Inside a servo motor the brake's plug must wait in exactly the right place, because the brake mates with it blind. One part holds that plug and shields its two 1.5 mm leads. z runs rearward from the housing's internal step; heights are radii from the motor axis, straight up.

- Plug: 7.4 wide, 5.5 high, centred at radius 50.5, from z −48.3 to −36; pushed rearward in mating. The brake's header covers it as far back as z −41.5.
- Housing: bore radius 63; step 6 mm long, down to radius 59, with a channel 6 wide, open to radius 62.4, for the leads.
- Keep clear of the brake, radius 42, ahead of z −22, and the winding head, radius 56.8, from z −21 rearward.
- Beside a class F winding; electrically insulating, flame-retardant.
- 2,000 a year.

I make a trough, open toward the housing's roof, which then serves as its lid. It is moulded in PBT-GF30 V0, which insulates and stands the heat. Everything draws in one direction: the walls lean 0.8° and there are no undercuts.

The trough is 11 mm wide and 40 mm long with 1.5 mm walls. Its rim at radius 62.7 just clears the curved bore. At the front the floor lies low, with its underside at radius 46.15, and holds the last 4 mm of the plug. It then ramps up between z −31 and −23 to radius 58.7, and so passes 1.9 mm over the winding head. The bends are rounded, so the leads follow them easily.

The rear end stands against the housing's step, which takes the push of mating. The plug has no stop behind it in the trough, so it is glued in, and the glue passes the push on. The push acts over 8 mm below the step and would tip the guide, which the open channel cannot hold up; so the rim is glued to the bore as well. A tongue 5.7 mm wide reaches 5.5 mm into the channel. It centres the guide and covers the leads, with 2.2 mm left above it for them.

The part in build123d (millimetres):

```python
"""Lead guide. Holds the brake's plug, and covers its leads from there to the housing's channel. It stands against the housing's internal step, with its tongue in the channel."""

from build123d import *

frame = 140
sleeve_bond = 0.1
deep_draft = 0.8
channel_w = 6
brake_plug = (7.4, 5.5, 12.3)
brake_plug_r = 50.5
guide_w, guide_len, guide_wall, guide_top, guide_tongue = 11, 40, 1.5, 62.7, 5.5
guide_low, guide_high, guide_ramp = brake_plug_r - brake_plug[1] / 2 - sleeve_bond - guide_wall, 58.7, (31, 23)  # the underside of its floor


def over_guide_floor(inset):
    """All that lies above the underside of the lead guide's floor, or by inset higher."""
    with BuildPart() as above:
        with BuildSketch(Plane.ZY) as side:
            bends = [(-guide_ramp[0], guide_low), (-guide_ramp[1], guide_high)]
            Polygon((-2 * guide_len, guide_low), *bends, (guide_len, guide_high), (guide_len, frame), (-2 * guide_len, frame), align=None)
            fillet([side.vertices().sort_by_distance((*bend, 0))[0] for bend in bends], 2 * guide_wall)
            offset(amount=-inset)
        extrude(amount=guide_w, both=True)
    return above.part


guide_rim = Plane((0, guide_top, -guide_len / 2), x_dir=(1, 0, 0), z_dir=(0, -1, 0))


def guide_room():
    with BuildPart() as room:
        with BuildSketch(guide_rim):
            Rectangle(guide_w - 2 * guide_wall, 2 * guide_len)
        extrude(amount=guide_top - guide_low, taper=deep_draft)
        add(over_guide_floor(guide_wall), mode=Mode.INTERSECT)
    return room.part


with BuildPart() as guide:
    with BuildSketch(guide_rim):
        Rectangle(guide_w, guide_len)
    extrude(amount=guide_top - guide_low + 1, taper=deep_draft)
    add(over_guide_floor(0), mode=Mode.INTERSECT)
    with Locations((0, guide_high, -1)):
        Box(channel_w - 0.3, guide_wall, guide_tongue + 1, align=(Align.CENTER, Align.MIN, Align.MIN))
    add(guide_room(), mode=Mode.SUBTRACT)

result = guide.part
```
